We need the body that carries a servo motor's magnets and closes their flux. Take its front face, which stops against a shaft collar, as zero. The shaft seat is ground to 50.04 mm and has a 14 × 9 × 56 mm key centred at 37.5 mm, standing 3.5 mm above the seat. Twelve bonded arc magnets, in two rows of six, have an inner radius of 58.5 mm and fill the length from 5 to 70 mm. An aluminium balance ring, bore 106 mm and 5 mm thick, sits at each end of them. The rear bearing begins at 78 mm. Peak torque is 80 N m, top speed is 1,500 rpm, and the rotor gets some 60 K warmer than the shop. The magnets are set by a jig that locates on the keyway. Make 400 a year.

The magnets turn with this body, so its flux hardly changes and solid steel will do; laminations would only add work. I turn it from C45 as a drum 75 mm long, with a 117 mm seat for the magnets and a shorter step at each end for the rings.

The ring seats are 106.1 mm. Warm aluminium outgrows steel by about 0.07 mm on this diameter, so the 0.1 mm of interference doesn't vanish.

Bore and magnet seat are turned in one chucking, and the bore is ground last to 50 mm. The resulting 0.04 mm shrink fit carries the torque. The key backs it up and gives the jig its angle, so its way is cut right through.

Six 18 mm holes on an 80 mm circle take out about 0.9 kg. They leave 9.5 mm of steel under the magnets, and the keyway lies midway between two of them.

CAD program (FreeCAD, mm):

```python
"""Rotor core.

X runs along the shaft, toward the rear bearing. The front face, which is the brief's zero, lies at x = 37.
"""

import math

import FreeCAD as App
import Part
from FreeCAD import Vector

LEAD_IN = 0.5
SHRINK_FIT = 0.1  # aluminium on steel, which it outgrows by 0.07 when hot
SLIP_FIT = 0.04
STATOR_BORE = 132
STACK_X = 42
SHEET_T = 0.5
SHEETS = 130
STACK = SHEETS * SHEET_T
STACK_END = STACK_X + STACK
AIR_GAP = 1
BAND_T = 0.5
MAGNET_T = 6
MAGNET_D = STATOR_BORE - 2 * (AIR_GAP + BAND_T)
CORE_D, CORE_BORE = MAGNET_D - 2 * MAGNET_T, 50
BALANCE_T, BALANCE_BORE = 5, 106
CORE_X, CORE_END = STACK_X - BALANCE_T, STACK_END + BALANCE_T
CORE_HOLES, CORE_HOLE_D, CORE_HOLE_CIRCLE = 6, 18, 80
CORE_KEY = dict(w=14, hub=3.8, play=SLIP_FIT, seat=CORE_BORE)


def half_section(*points):
    """A section to revolve, from (x, diameter)."""
    corners = [Vector(x, d / 2, 0) for x, d in points]
    return Part.Face(Part.makePolygon(corners + corners[:1]))


def keyway(key, length):
    """The keyway of a hub, across the shaft."""
    width = key["w"] + key["play"]
    return Part.makeBox(length, width, key["seat"] / 2 + key["hub"], Vector(0, -width / 2, 0))


def steps(x, way, *rows):
    """The outline of a stepped shaft from its end at x: each row is a diameter and where it ends; each step is chamfered."""
    points = []
    for d, end in rows:
        points += [(x, d - 2 * LEAD_IN), (x + way * LEAD_IN, d), (end, d)]
        x = end
    return points


BALANCE_SEAT_D = BALANCE_BORE + SHRINK_FIT  # knurled

section = half_section((CORE_X, CORE_BORE + 2), *steps(CORE_X, 1, (BALANCE_SEAT_D, STACK_X)), (STACK_X, CORE_D), (STACK_END, CORE_D),
                       *steps(CORE_END, -1, (BALANCE_SEAT_D, STACK_END))[::-1], (CORE_END, CORE_BORE + 2), (CORE_END - 1, CORE_BORE), (CORE_X + 1, CORE_BORE))
core = section.revolve(Vector(0, 0, 0), Vector(1, 0, 0), 360)

for i in range(CORE_HOLES):
    angle = 2 * math.pi * i / CORE_HOLES
    base = Vector(CORE_X - 1, CORE_HOLE_CIRCLE / 2 * math.cos(angle), CORE_HOLE_CIRCLE / 2 * math.sin(angle))
    core = core.cut(Part.makeCylinder(CORE_HOLE_D / 2, CORE_END - CORE_X + 2, base, Vector(1, 0, 0)))

core = core.cut(keyway(CORE_KEY, CORE_END + 1))

result = core
Part.show(result)
```
